- Needed: 1,800 a year. It carries a clockwise propeller on a drone's motor.
- Datum: the motor hub's upper face, on the axis.
- Hub: 16 mm across, three M2 threads on a 6 mm radius, 120° apart, for cap screws with 3.8 mm heads. The 3.99 mm shaft is pressed up through the hub after this part is screwed on, until it bottoms in this part and stands 2.5 mm proud.
- Propeller: hub 10 mm thick with its underside at 8.8 mm, on a 1.6 mm washer. Its bore is 9 mm deep from below. At the mouth it is 6.25 mm with three flats 2.72 mm from the axis, and it narrows by 0.6° a side to 6.06 mm and 2.63 mm. Above that is a 1 mm lip with a 5.3 mm hole.
- On top go a 1 mm washer and an M5 lock nut 6.2 mm high.
- Anticlockwise propellers have two opposite flats 5.45 mm apart at the mouth and must not go on.
- Thrust 9.3 N, torque 0.14 N m, outdoors.

This is a small stepped pin that is clamped hard by a nut, so I turn it from 7075-T6 and mill the flats. Bare 7075 pits outdoors, so it needs clear anodising afterwards, about 8 µm thick. That adds only 0.004 mm to each face.

From below: a 4.02 mm pilot, 2.5 mm deep, centres it on the shaft. Its floor stops the shaft, so its depth sets how far the shaft stands proud. The screws stay finger-tight until the shaft has entered the pilot, because the 0.1 mm of play round them could otherwise hold the part off centre. The flange is 16 × 2.5 mm with three 2.2 mm holes. The stem is 8 mm, which clears the screw heads by only 0.1 mm, so it can't be thicker. It ends at 7.2 mm to carry the washer.

The 6 mm spigot has three flats 2.6 mm from the axis. Across a flat and the round side opposite it measures 5.6 mm, so the other hand's 5.45 mm bore is blocked. The margin is only 0.15 mm at the mouth and needs a trial. The spigot ends 0.5 mm below the propeller's lip, so the nut clamps the propeller and not the spigot. The lip also keeps an upside-down propeller off.

The M5 stud ends 1.3 mm above the nut. A 3.8 mm relief at its foot gives the thread a clean run-out.

The model, in build123d:

```python
"""Propeller adapter CW."""

import math
from build123d import *

M2_CLEAR = 2.2
EDGE = 0.3
SEAT_H = -5
STATOR_Z = 7
STATOR_L = 14
STATOR_TOP = STATOR_Z + STATOR_L
CAP_GAP = 2.5
CAP_SPIGOT = 2
CAP_FLANGE = 1.2
HUB_D = 16
HUB_L = 4.5
CAP_Z = STATOR_TOP + CAP_GAP
RING_TOP = CAP_Z + CAP_SPIGOT
CAP_TOP = RING_TOP + CAP_FLANGE
HUB_TOP = CAP_TOP + HUB_L
ADAPTER_SCREW_R = 6
ADAPTER_SCREWS = (60, 180, 300)
PILOT_D = 4.02
SHAFT_PILOT = 2.5
ADAPTER_FLANGE, STEM_D, SPIGOT_D, SPIGOT_FLAT, STUD_D, STUD_L, STUD_RELIEF, STUD_RELIEF_D = 2.5, 8, 6, 2.6, 5, 10, 1.6, 3.8
SPIGOT_FLATS = {1: 2, -1: 3}  # by spin, so that a propeller fits only the motors of its hand
PROP_H = 40
PROP_HUB_L = 10
PROP_SEAT_T = 1.6
PROP_LIP_T = 1
STEM_TOP = PROP_H - PROP_HUB_L / 2 - PROP_SEAT_T - SEAT_H - HUB_TOP
SPIGOT_TOP = STEM_TOP + PROP_SEAT_T + PROP_HUB_L - PROP_LIP_T - 0.5
UP = (Align.CENTER, Align.CENTER, Align.MIN)
SUB = Mode.SUBTRACT


def polar(r, angle):
    return r * math.cos(math.radians(angle)), r * math.sin(math.radians(angle))


def peg(points, d, z0, z1, draft=0.0, mode=Mode.ADD):
    """Round bosses or holes, d across at z0, narrowing by the draft toward z1."""
    far = d / 2 - abs(z1 - z0) * math.tan(math.radians(draft))
    with Locations(*(Location((x, y, z0), (0 if z1 > z0 else 180, 0, 0)) for x, y in points)):
        if draft:
            Cone(d / 2, far, abs(z1 - z0), align=UP, mode=mode)
        else:
            Cylinder(d / 2, abs(z1 - z0), align=UP, mode=mode)


def turned(*profile):
    """Revolves the closed outline (radius, z) about Z."""
    revolve(Face(Wire.make_polygon([(r, 0, z) for r, z in profile])), Axis.Z)


def adapter_outline():
    stud, top = STUD_D / 2, SPIGOT_TOP + STUD_L
    return [(HUB_D / 2, 0), (HUB_D / 2, ADAPTER_FLANGE), (STEM_D / 2, ADAPTER_FLANGE), (STEM_D / 2, STEM_TOP), (SPIGOT_D / 2, STEM_TOP), (SPIGOT_D / 2, SPIGOT_TOP - EDGE),
            (SPIGOT_D / 2 - EDGE, SPIGOT_TOP), (STUD_RELIEF_D / 2, SPIGOT_TOP), (STUD_RELIEF_D / 2, SPIGOT_TOP + STUD_RELIEF), (stud, SPIGOT_TOP + STUD_RELIEF),
            (stud, top - 0.6), (stud - 0.6, top)]


spin = -1

with BuildPart() as adapter:
    turned((0, 0), *adapter_outline(), (0, SPIGOT_TOP + STUD_L))
    peg([(0, 0)], PILOT_D, 0, SHAFT_PILOT, mode=SUB)
    peg([polar(ADAPTER_SCREW_R, angle) for angle in ADAPTER_SCREWS], M2_CLEAR, 0, ADAPTER_FLANGE, mode=SUB)
    with BuildSketch(Plane.XY.offset(STEM_TOP)):
        with PolarLocations(SPIGOT_FLAT + 1, SPIGOT_FLATS[spin], 90):
            Rectangle(2, SPIGOT_D)
    extrude(amount=SPIGOT_TOP - STEM_TOP, mode=SUB)

result = adapter.part
```
